This part is the nose of a sliding stop that a guitar's tremolo block pushes on. It runs in a reamed 6.5 H7 guide, 5 mm long, and should have 0.05 to 0.15 mm of play.

Measure from the guide's front face. A 4 mm hardened ball at the tip touches the block and stands 0.8 mm proud of the nose. The tip is set anywhere from 4.7 to 12.2 mm out, and the block can push it back until it is flush. At least 4 mm of the shaft must stay guided at the furthest setting.

From behind, an M4 × 0.7 rod screws in and must bottom firmly on its dog point, 2.5 mm across and 2 mm long. A nut on that rod can come up against the rear face. The push reaches 72 N along the axis. It lives in a dry cavity but gets handled with sweaty fingers. Quantity is 1,500 a year.

I turn it from free-cutting brass rod, which resists sweat and threads cleanly. The shaft is 6.43 mm h7, for 0.07 to 0.10 mm of play. At 16 mm long, it still has 4.6 mm in the guide when the ball is 12.2 mm out, or 4.3 mm past the end chamfer.

The rear hole is threaded for 9.7 mm and drilled deeper. The dog point passes the thread and centres in the drill's 118° cone.

At the front, a 3.98 mm H7 seat holds the ball by a light press. It runs 1.2 mm past the ball's middle, so it grips the ball at its full width, and the cone behind takes the push. Pressing can swell the nose, so the last 3 mm taper by 0.1 mm on diameter. That gives 0.06 mm of relief at the ball's middle, against at most 0.02 mm of interference. About 0.7 mm of metal remains between the two holes.

The model, in CadQuery:

```python
"""Plunger, nose up. z = 0 is its own rear face, not the guide's front face."""

from math import radians, sin, tan
import cadquery as cq

BORE_D = 6.5
ROD_D = 4
ROD_PITCH = 0.7
ROD_ENGAGED = 11
DOG_D = 2.5
GUIDE_PLAY = 0.07  # up to 0.1 with h7 shafts
SLIDE_D, EDGE = BORE_D - GUIDE_PLAY, 0.3  # shaft diameter, and size of the chamfers at the rear
PLUNGER_L, NOSE_R = 16, 0.5
PLUNGER_THREAD_L = 9.7
BALL_D, BALL_PROUD, BALL_SEAT_D = 4, 0.8, 3.98  # a pressed-in ball meets the tremolo block
NOSE_D, NOSE_L = SLIDE_D - 0.1, 3  # the nose tapers, so that it clears the guide when the ball has swollen it
DRILL_POINT = 118  # floors of the plunger's holes
BALL_Z = PLUNGER_L + BALL_PROUD - BALL_D / 2
BALL_SEAT_Z = BALL_Z - BALL_D / 2 / sin(radians(DRILL_POINT / 2))  # apex of the cone in which the ball bottoms
ROD_SEAT_Z = ROD_ENGAGED + DOG_D / 2 / tan(radians(DRILL_POINT / 2))  # and of the one in which the rod does
TAP_DRILL_D = ROD_D - ROD_PITCH


def point_length(d):
    """Length of a drill's cone."""
    return d / 2 / tan(radians(DRILL_POINT / 2))


plunger = (
    cq.Workplane("XZ")
    .polyline([(0, 0), (SLIDE_D / 2, 0), (SLIDE_D / 2, PLUNGER_L - NOSE_L),
               (NOSE_D / 2, PLUNGER_L), (0, PLUNGER_L)])
    .close()
    .revolve(360, (0, 0, 0), (0, 1, 0))
    .edges(">Z").fillet(NOSE_R)
    .edges("<Z").chamfer(EDGE)
)

# Tap drill hole and ball seat
tap_drill = (
    cq.Workplane("XZ")
    .polyline([(0, 0), (TAP_DRILL_D / 2, 0), (TAP_DRILL_D / 2, ROD_SEAT_Z - point_length(TAP_DRILL_D)),
               (0, ROD_SEAT_Z)])
    .close()
    .revolve(360, (0, 0, 0), (0, 1, 0))
)
ball_seat = (
    cq.Workplane("XZ")
    .polyline([(0, BALL_SEAT_Z), (BALL_SEAT_D / 2, BALL_SEAT_Z + point_length(BALL_SEAT_D)),
               (BALL_SEAT_D / 2, PLUNGER_L), (0, PLUNGER_L)])
    .close()
    .revolve(360, (0, 0, 0), (0, 1, 0))
)
plunger = plunger.cut(tap_drill).cut(ball_seat)

# Thread for the rod
plunger = (
    plunger.faces("<Z").workplane(origin=(0, 0, 0))
    .cskHole(ROD_D, ROD_D + 2 * EDGE, 90, depth=PLUNGER_THREAD_L)
)

result = plunger
```
